In an incubator without a fan, warm air rises from a heated floor, and something must spread it so that dishes above stay within 1 K, and catch small spills. The part slides in from the front onto two ledges 54 mm above that floor, whose inner edges lie 209 mm and whose side walls lie 217.5 mm from the chamber's middle, with 7 mm of height free above them; the chamber is 480 mm deep. It carries only itself and what is spilt, lifts out without tools, and has to stand 60 °C in use, 70% ethanol and a 121 °C autoclave, at 2,000 a year.

A flat plate would let a spill run to the ledges. I fold this one into a shallow V that falls 30 mm to the middle, so small spills clear of the slots gather there, and the underside leads warm air outwards as it rises. It is 1 mm 304, laser-cut, bent and polished, with no coating for the autoclave to attack.

Sixty slots of 18 x 6 mm let the air through in two rows, 30 mm from the front and back edges, so it doesn't all rise in one place. The plate is 455 mm deep, so with its back against the chamber's it also leaves 25 mm open at the front: about 11,400 mm², against 6,000 mm² for all the slots, so most of the air may rise there. Whether that keeps the shelves within 1 K has to be tested. A large spill still runs through the slots or off the ends.

The plate is 432 mm wide, which leaves 1.5 mm at each side. Its flat lips rest on 7 mm of each ledge. The slopes' front and back edges are turned down, so a hand from the front meets a bend; they clear the floor by 18.5 mm. Fingers that hook under them, or hold the plate by its lips, still meet cut edges, which must be deburred before bending.

The part in CadQuery (millimetres):

```python
"""Floor plate. Spreads the air that rises from the heated floor; its lips lie on z = 0, and its slopes are turned down at front and back."""

import cadquery as cq

SHEET = 1
ROOM_D = 480
SHELF_D = ROOM_D - 31
ROD = 6
VEE_W, VEE_D, VEE_DROP, VEE_LIP, VEE_EDGE = 432, SHELF_D + ROD, 30, 14, 6
VEE_SLOT, VEE_PITCH, VEE_COUNT, VEE_ROW = (18, 6), 12.5, 15, VEE_D / 2 - 30


def bent(t, r, *corners):
    """Section of bent sheet: one face runs through the corners, the metal lies to its left; r inside the bends."""
    face = [cq.Vector(*c) for c in corners]
    along = [(b - a).normalized() for a, b in zip(face, face[1:])]
    left = [cq.Vector(-d.y, d.x) for d in along]
    back = [p + (m + n) * (t / (1 + m.dot(n))) for p, m, n in zip(face, [left[0], *left], [*left, left[-1]])]
    section = cq.Sketch().polygon([*face, *reversed(back), face[0]])
    for k in range(1, len(face) - 1):
        inside, outside = (back[k], face[k]) if left[k - 1].cross(left[k]).z > 0 else (face[k], back[k])
        section = section.reset().vertices(cq.selectors.NearestToPointSelector(inside.toTuple())).fillet(r)
        section = section.reset().vertices(cq.selectors.NearestToPointSelector(outside.toTuple())).fillet(r + t)
    return section.reset()


a, b = VEE_W / 2, VEE_D / 2 - SHEET
plate = (
    cq.Workplane("XZ")
    .placeSketch(bent(SHEET, SHEET, (-a, 0), (VEE_LIP - a, 0), (0, -VEE_DROP), (a - VEE_LIP, 0), (a, 0)))
    .extrude(b - 2 * SHEET, both=True)
)
for side in (-1, 1):
    slope = cq.Plane(
        origin=(side * (a - VEE_LIP) / 2, 0, -VEE_DROP / 2),
        xDir=(a - VEE_LIP, 0, side * VEE_DROP),
        normal=(-side * VEE_DROP, 0, a - VEE_LIP),
    )
    turned = (
        cq.Workplane(cq.Plane(origin=slope.origin, xDir=slope.yDir, normal=slope.xDir))
        .placeSketch(bent(SHEET, SHEET, (-b, -VEE_EDGE), (-b, 0), (b, 0), (b, -VEE_EDGE)))
        .extrude((a - VEE_LIP) / 2 - 2, both=True)
    )
    slots = (
        cq.Workplane(slope)
        .rarray(VEE_PITCH, 2 * VEE_ROW, VEE_COUNT, 2)
        .slot2D(*VEE_SLOT, 90)
        .extrude(2 * SHEET, both=True)
    )
    plate = plate.union(turned).cut(slots)

result = plate
```
